In the spray head of a crop-spraying quadcopter, 8 L/min of pesticide must fall evenly round the hub of a spinning disc, inside vanes that begin at a radius of 22 mm. The liquid arrives in an open ring channel between diameters of 34 and 42 mm, 7.5 mm deep, with ribs 1.8 mm thick on both sides; a round boss 14.5 mm across, with a G1/8 thread (9.73 mm) right through it for the feed, stands beside it at a radius of 33 mm, joined to it by a short passage 6 mm wide and 3.2 mm high, and ribs, passage and boss all end in one plane. Find the part that closes all this from below and lets the liquid out, 800 a year; the disc's hub, 11 mm across, turns in the middle.

Since all the edges to be closed lie in one plane, a flat plate is enough, glued to the ribs, the passage's walls and the boss, and one laser cut gives outline and jets together. It is 1.21 mm stainless 316, which stands up to pesticides and wears little at the jets.

The ring reaches 0.5 mm past the outer rib, and a round lobe covers passage and boss. The 30.4 mm hole in the middle clears the hub widely.

Twelve jets of 1.8 mm lie on a 38 mm circle, in the middle of the channel and 3 mm inside the vanes. Each passes 0.67 L/min at 4.4 m/s. In the channel, half the flow runs each way through 4 by 7.5 mm at 2.2 m/s. Sharp holes pass about six tenths of the ideal flow, so the pressure of that speed is about a tenth of what the jets need, so along the ring the jets give much the same. But the liquid enters the ring through the passage's 6 by 3.2 mm at 6.9 m/s, and the pressure of that speed is nine tenths of what the jets need, so the two jets beside the passage may give clearly more or less than the others. Before the 800 are cut, catch the water of each jet at 8 L/min, and resize these two holes until they give the same. At one and a half times the sheet's thickness, the holes also cut cleanly.

The part in build123d (millimetres):

```python
"""Feed plate. Closes the gallery. Its jets wet the disc all round, inside the vanes."""

import math
from build123d import *

FEED_R = 33
GALLERY = (34, 42)
GALLERY_RIB = 1.8
FEED_BOSS_D = 14.5
JETS, JET_D, FEED_PLATE_T = 12, 1.8, 1.21


def direction(bearing, elevation=0):
    a, e = math.radians(bearing), math.radians(elevation)
    return Vector(math.cos(a) * math.cos(e), math.sin(a) * math.cos(e), math.sin(e))


def around(diameter, count, start=0):
    return [tuple(direction(start + 360 * k / count) * diameter / 2)[:2] for k in range(count)]


with BuildPart() as plate:
    with BuildSketch():
        Circle(GALLERY[1] / 2 + GALLERY_RIB + 0.5)
        with Locations((FEED_R - FEED_BOSS_D / 2, 0)):
            SlotCenterToCenter(FEED_BOSS_D, FEED_BOSS_D)
        Circle(GALLERY[0] / 2 - GALLERY_RIB, mode=Mode.SUBTRACT)
        with Locations(*around(sum(GALLERY) / 2, JETS, 180 / JETS)):
            Circle(JET_D / 2, mode=Mode.SUBTRACT)
    extrude(amount=FEED_PLATE_T)

result = plate.part
```
